- One of 24 equal tread pieces round a rover wheel; 96 a year.
- The wheel is 500 mm over its cleats. The tread's inside lies 221 from the axle, and each piece spans 15°.
- Two side rings, 440 inside and 482 outside, have inner faces 198 apart. Each offers 3.3 rivet holes, 22 either side of the piece's middle line and 231 from the axle as measured along that line (radius 232).
- The piece holds the rings apart and also provides the cleats.
- On every second piece, a 2 mm spoke with a 4 mm head must pass outward at the middle of each end, into the ring at radius 227.
- Load: 290 N on a single cleat, and 160 N of pull along the ground.
- Abrasive dry soil; low mass matters.

At 96 pieces, every gram and every extra part counts, so tread and cleat are one tray of 1 mm 5052, a grade that folds well. Both long edges turn up 82.5° and meet the neighbour's flange. Riveted together, they make a cleat 2 mm thick.

The flange is crowned: it ends level with the rings at 241 mm radius and rises to 250 in the middle. With 290 N at mid-span, 290 x 198 / 4 = 14 N m bends a section 25 mm high, giving about 67 MPa.

Two tabs at each end, 18 mm high, lie against the ring and take its rivets. Between them a notch, 7 wide and 15 long, lets the spoke's head through. Rivet holes are drilled on the wheel's jig after bending, so 24 small folding errors don't add up.

CAD program (FreeCAD, mm):

```python
"""Facet. One of 24 folded trays; the long flanges of two neighbours make a grouser, whose ends hold the rings apart.

The origin is the middle of the tread's inside, 221 from the axle; x runs along the axle and z outward from it.
"""

import math
import FreeCAD as App
import Part
from FreeCAD import Vector

WHEEL_D = 500  # over the grousers
PLATE = 3  # thickness of each side ring
RIVET_HOLE = 3.3
WHEEL_W = 204
RING_OD = 482
FACETS = 24
FACET_STEP = 360 / FACETS
FACET_T = 1
FACET_R = 221  # from the axle to the inside of a facet
FACET_L = WHEEL_W - 2 * PLATE
TAB_W, TAB_H = 54, 18  # over the two tabs at each end of a facet
TAB_HOLE_Z = 10
TAB_RIVET_Y = 22
TAB_HOLES = [(13, 8), (TAB_RIVET_Y, RIVET_HOLE)]  # place, diameter
GROUSER_L = 193
GROUSER_RIVET_D = 2.4
GROUSER_RIVETS = [(20 * k, 231 if k % 2 else 237) for k in range(-4, 5)]
SPOKE_PORT = (7, 15)  # the notch at each end of a facet
SIDES = (-1, 1)


def cos(degrees):
    return math.cos(math.radians(degrees))


def tan(degrees):
    return math.tan(math.radians(degrees))


def fold(edge, width, thickness, radius, angle):
    """A bend that starts on the x axis of edge and turns up; gives its solid and the placement of the flange's outer face."""
    section = Part.Face(Part.makePolygon([
        Vector(-width / 2, 0, 0),
        Vector(-width / 2, 0, thickness),
        Vector(width / 2, 0, thickness),
        Vector(width / 2, 0, 0),
        Vector(-width / 2, 0, 0),
    ]))
    hinge = Vector(0, 0, thickness + radius)
    bend = section.revolve(hinge, Vector(1, 0, 0), angle)
    flange = edge * App.Placement(Vector(0, 0, 0), App.Rotation(Vector(1, 0, 0), angle), hinge)
    return bend.transformed(edge.toMatrix()), flange


FACET_CORNER_R = FACET_R / cos(FACET_STEP / 2)
GROUSER_ANGLE = 90 - FACET_STEP / 2
GROUSER_SETBACK = 2 * FACET_T * tan(GROUSER_ANGLE / 2)
GROUSER_ROOT, GROUSER_HOLE = FACET_CORNER_R + GROUSER_SETBACK, GROUSER_RIVET_D + 0.1

half_l, half_w = FACET_L / 2 - 2 * FACET_T, FACET_R * tan(FACET_STEP / 2) - GROUSER_SETBACK
end, crown, ear = RING_OD / 2 - GROUSER_ROOT, WHEEL_D / 2 - GROUSER_ROOT, (FACET_L - GROUSER_L) / 2
port_w, port_l = SPOKE_PORT
tab_w = (TAB_W - port_w) / 2

tread = Part.makeBox(GROUSER_L, 2 * half_w, FACET_T, Vector(-GROUSER_L / 2, -half_w, 0))
tread = tread.fuse(Part.makeBox(2 * half_l, TAB_W, FACET_T, Vector(-half_l, -TAB_W / 2, 0)))
for side in SIDES:
    port = Part.makeBox(2 * port_l, port_w, FACET_T, Vector(side * FACET_L / 2 - port_l, -port_w / 2, 0))
    port = port.makeFillet(1.5, [e for e in port.Edges if e.BoundBox.ZLength > FACET_T / 2])
    tread = tread.cut(port)

folds = []
for turn in (0, 180):
    rotation = App.Rotation(Vector(0, 0, 1), turn)
    edge = App.Placement(rotation.multVec(Vector(0, half_w, 0)), rotation)
    bend, flange = fold(edge, GROUSER_L, FACET_T, FACET_T, GROUSER_ANGLE)
    outline = Part.makePolygon([
        Vector(-FACET_L / 2, end, 0),
        Vector(-FACET_L / 2, ear, 0),
        Vector(-GROUSER_L / 2, 0, 0),
        Vector(GROUSER_L / 2, 0, 0),
        Vector(FACET_L / 2, ear, 0),
        Vector(FACET_L / 2, end, 0),
    ])
    arc = Part.Arc(Vector(FACET_L / 2, end, 0), Vector(0, crown, 0), Vector(-FACET_L / 2, end, 0)).toShape()
    grouser = Part.Face(Part.Wire(outline.Edges + [arc])).extrude(Vector(0, 0, FACET_T))
    for x, r in GROUSER_RIVETS:
        grouser = grouser.cut(Part.makeCylinder(GROUSER_HOLE / 2, FACET_T, Vector(x, r - GROUSER_ROOT, 0)))
    folds += [bend, grouser.transformed(flange.toMatrix())]

    rotation = App.Rotation(Vector(0, 0, 1), turn + 90)
    for side in SIDES:
        middle = side * (TAB_W - tab_w) / 2
        edge = App.Placement(rotation.multVec(Vector(middle, half_l, 0)), rotation)
        bend, flange = fold(edge, tab_w, FACET_T, FACET_T, 90)
        tab = Part.makeBox(tab_w, TAB_H - 2 * FACET_T, FACET_T, Vector(-tab_w / 2, 0, 0))
        for y, d in TAB_HOLES:
            tab = tab.cut(Part.makeCylinder(d / 2, FACET_T, Vector(side * y - middle, TAB_HOLE_Z - 2 * FACET_T, 0)))
        folds += [bend, tab.transformed(flange.toMatrix())]

result = tread.multiFuse(folds).removeSplitter()
Part.show(result)
```
